- Parcel compartment of a drone, for parcels up to 200 x 160 x 110 mm and 5 kg.
- Datum: centre of the underside of the tray it hangs from, x forwards. The tray has M4 holes at x = ±95, y = ±78.
- Two battery straps, 25 mm wide and 1.2 mm thick, run lengthwise under the tray at y = ±48.
- A rear door hinges on 3 mm bolts along a line at x = -116, 170 mm below the tray. It leaves 2 mm for a foam seal.
- Two cams on the door, 3 mm thick, turn about points at y = ±52, 28 mm below the tray. Locked, they reach 24 mm up, with their bearing faces at x = -109. They are 14 mm wide, and both swing up from the +y side through 90 degrees. They must pull the door in.
- At full thrust, 6 x 150 = 900 N on 28.5 kg, the parcel weighs 5 x 31.6 = 158 N.
- Stay within 200 mm below the tray.
- Rain; 50 a year.

Fifty boxes a year, with hinges and latch pockets built in, suit printing. I use PETG, which is tough and unhurt by rain, and print the box standing on its front. The parcel's weight then pulls along the layers, not across them.

Outside it is 236 x 184 x 154 mm. Floor and roof are 3 mm thick because they carry the parcel and the latches; sides and front are 1.8 mm to save mass. Two rails, 12 mm wide, hold the roof 6 mm below the tray, so the straps pass between. Four M4 screws go through them, with the nuts inside.

A sill rises 10 mm above the floor at the mouth. It stiffens the edge at the hinges and keeps the parcel from sliding out when the door opens. Above it, 129 mm stay free under the screw ends.

Each cam turns into a blind pocket in the roof, so the latches need no hole through it. A ramp there, 2.3 mm deep, draws the door in and ends in a square land, where the cam rests.

CAD program (build123d, mm):

```python
"""Box. Open at the rear; hangs under the tray by its two rails. Origin under its floor."""

import math
from build123d import *

CLEAR = {3: 3.4, 4: 4.5, 5: 5.5}
BOX_FRONT, BOX_REAR, BOX_W, BOX_H, BOX_WALL, BOX_R = 120, -116, 184, 154, 3, 3
BOX_SKIN = 1.8  # sides and front; floor and roof are thicker, for the parcel and the latches
RAIL_Y, RAIL_W, RAIL_H = 78, 12, 6
BOX_HOLES = [(x, y) for x in (-95, 95) for y in (-RAIL_Y, RAIL_Y)]
DOOR_GAP = 2
HINGE_Y = 55
HINGE_DROP = 10
HINGE_R = 4
HINGE_W = 10
HINGE_BORE = 3.2
LATCH_Y = 52
LATCH_BOSS = 9
CAM_T = 3
POCKET_W, POCKET_RISE, POCKET_WALL, POCKET_LEAD, LATCH_RAMP, LATCH_PLAY = 32, 2.6, 1.8, 1.4, 2.3, 0.2
SILL_H = 10
CUT = Mode.SUBTRACT


def rod(at, along, d, length, mode=Mode.ADD):
    add(Solid.make_cylinder(d / 2, length, Plane(at, z_dir=along)), mode=mode)


def hole(at, along, d, depth):
    rod(at, along, d, depth, CUT)


def polar(r, angle, across=0):
    a = math.radians(angle)
    return r * math.cos(a) - across * math.sin(a), r * math.sin(a) + across * math.cos(a)


with BuildPart() as box:
    with BuildSketch(Plane.YZ.offset(BOX_REAR)):
        RectangleRounded(BOX_W, BOX_H, BOX_R, align=(Align.CENTER, Align.MIN))
        with Locations((RAIL_Y, BOX_H), (-RAIL_Y, BOX_H)):
            Rectangle(RAIL_W, RAIL_H, align=(Align.CENTER, Align.MIN))
    extrude(amount=BOX_FRONT - BOX_REAR)
    with BuildSketch(Plane.YZ.offset(BOX_REAR)):
        with Locations((0, BOX_H / 2)):
            RectangleRounded(BOX_W - 2 * BOX_SKIN, BOX_H - 2 * BOX_WALL, BOX_R)
    extrude(amount=BOX_FRONT - BOX_REAR - BOX_SKIN, mode=CUT)
    with BuildSketch(Plane.XZ):  # a sill, which stiffens the floor at the hinges and keeps the parcel in
        with Locations((BOX_REAR, BOX_WALL - 1)):
            Polygon((0, 0), (BOX_WALL + SILL_H + 1, 0), (BOX_WALL, SILL_H + 1), (0, SILL_H + 1), align=None)
    extrude(amount=BOX_W / 2 - 1, both=True)
    cam, roof, top = BOX_REAR - DOOR_GAP + LATCH_BOSS - LATCH_PLAY, BOX_H - BOX_WALL, BOX_H + POCKET_RISE
    front, rise, (u, v) = cam + LATCH_PLAY + CAM_T + 1, POCKET_RISE + POCKET_WALL, polar(HINGE_R, -45)
    for s in (1, -1):
        with BuildSketch(Plane.XZ.offset(s * HINGE_Y)):
            with Locations((BOX_REAR, -HINGE_DROP)):
                Circle(HINGE_R)
                Polygon((0, HINGE_DROP), (0, 0), (u, v), (u - v + HINGE_DROP, HINGE_DROP), align=None)
        extrude(amount=HINGE_W / 2, both=True)
        with BuildSketch(Plane.XZ.offset(-s * LATCH_Y)):
            Polygon((BOX_REAR, BOX_H), (front + POCKET_WALL + rise, BOX_H), (front + POCKET_WALL, BOX_H + rise), (BOX_REAR, BOX_H + rise), align=None)
        extrude(amount=POCKET_W / 2 + POCKET_WALL, both=True)
        with BuildSketch(Plane.XY.offset(roof)) as pocket:  # the cam's blind pocket: a self-locking ramp draws the door in, and ends in a square land
            with Locations((0, s * LATCH_Y)):
                Polygon((front, -POCKET_W / 2), (front, POCKET_W / 2), (cam - LATCH_RAMP, POCKET_W / 2), (cam, 0), (cam, -POCKET_W / 2), align=None)
        extrude(amount=top - roof, mode=CUT)
        extrude(pocket.sketch.moved(Pos(0, 0, POCKET_LEAD)), POCKET_LEAD, dir=(0, 0, -1), taper=-30, mode=CUT)  # its mouth's lead-in
    hole((BOX_REAR, -BOX_W / 2, -HINGE_DROP), (0, 1, 0), HINGE_BORE, BOX_W)
    for x, y in BOX_HOLES:
        hole((x, y, roof), (0, 0, 1), CLEAR[4], BOX_WALL + RAIL_H)

result = box.part
```
